Long plug-in cards need their free front edge steadied in a rack computer, and the same part will serve as a slide rail for a fan unit. It mounts upright on a 1.2 mm steel wall across a window 114 mm high. Above and below the window the wall has slots 2.2 mm wide and 2.8 mm high, whose outer ends are 140 mm apart.

A card is 1.6 mm thick, comes down from above, and its edge stops about 3.2 mm from the wall; the fan unit has a 1.2 mm steel edge that stops 1.9 mm from it. Neighbouring guides are 20.32 mm apart, with cooling air blown between them. It must not feed a fire. With 13 in each of 3,000 chassis, that makes 39,000 a year, all fitted by hand.

At 39,000 a year fitted by hand, a moulding that snaps in without screws pays. I chose flame-retardant PC-ABS, which is tough enough to be bowed; nylon is too, but it swells too much for this fit, as the last paragraph shows.

The bar is 5.6 mm wide, so it blocks little of the 20.32 mm pitch. It stands 5.5 mm off the wall, with a groove 2 mm wide at its floor. The floor is 1.6 mm thick, so neither the card at 3.2 mm nor the steel edge at 1.9 mm touches it while the bar is straight. The card still sits 2.3 mm deep. Both ends of the groove flare, so the guide has no wrong way up and a card finds its way in.

A hook at each end goes through the wall's slot and overlaps the back of the sheet by 0.75 mm, with 0.25 mm of play. Both hooks point outward: the fitter bows the bar to shorten it, and it locks as it straightens. The sides have 1 degree of draft.

Between the slots' outer ends the bar has only 0.3 mm of play, and nylon grows by about 0.7% from dry to 50% humidity, which is 1 mm here. A nylon bar would then bow 2 to 3 mm off the wall and press on the card and the steel edge. PC-ABS hardly takes up water: it grows by about 0.05%, or 0.07 mm. In air 15 °C warmer it outgrows the steel by another 0.13 mm, which makes 0.2 mm and leaves 0.1 mm of play. It also stands the strain of bowing, about 1%.

The part in CadQuery (millimetres):

```python
"""Card guide. Its length runs along y, which is upright in use, and its back lies on the wall's face at z = 0. It is bowed to snap its end hooks in; the same part is the fan unit's slide rail"""

import cadquery as cq

T = 1.2
DRAFT = 1
PLASTIC = 1.6
GUIDE_L = 140
GUIDE_W = 5.6
GUIDE_H = 5.5
GUIDE_GROOVE = 2
PEG = (2, 1.6)
GUIDE_END, PEG_CATCH = GUIDE_L / 2 - 0.15, -T - 0.25  # this play suits flame-retardant PC-ABS; nylon would outgrow it


end, catch = GUIDE_END, PEG_CATCH
guide = cq.Workplane("XY").rect(GUIDE_W, 2 * end).extrude(GUIDE_H, taper=DRAFT)

slot, flare, lead = GUIDE_GROOVE / 2, GUIDE_GROOVE / 2 + 0.7, end - 5
side = [(flare, -end - 1), (slot, -lead), (slot, lead), (flare, end + 1)]
groove = (
    cq.Workplane("XY")
    .workplane(offset=PLASTIC)
    .polyline(side + [(-x, -y) for x, y in side])
    .close()
    .extrude(GUIDE_H, taper=-DRAFT)
)
guide = guide.cut(groove)

hook = [(end - PEG[1], 0), (end - PEG[1], -4), (end - 0.4, -4), (end + 0.9, catch - 0.4), (end + 0.9, catch), (end, catch), (end, 0)]
for way in (-1, 1):
    peg = (
        cq.Workplane("YZ")
        .polyline([(way * y, z) for y, z in hook])
        .close()
        .extrude(PEG[0] / 2, both=True)
    )
    guide = guide.union(peg)

result = guide
```
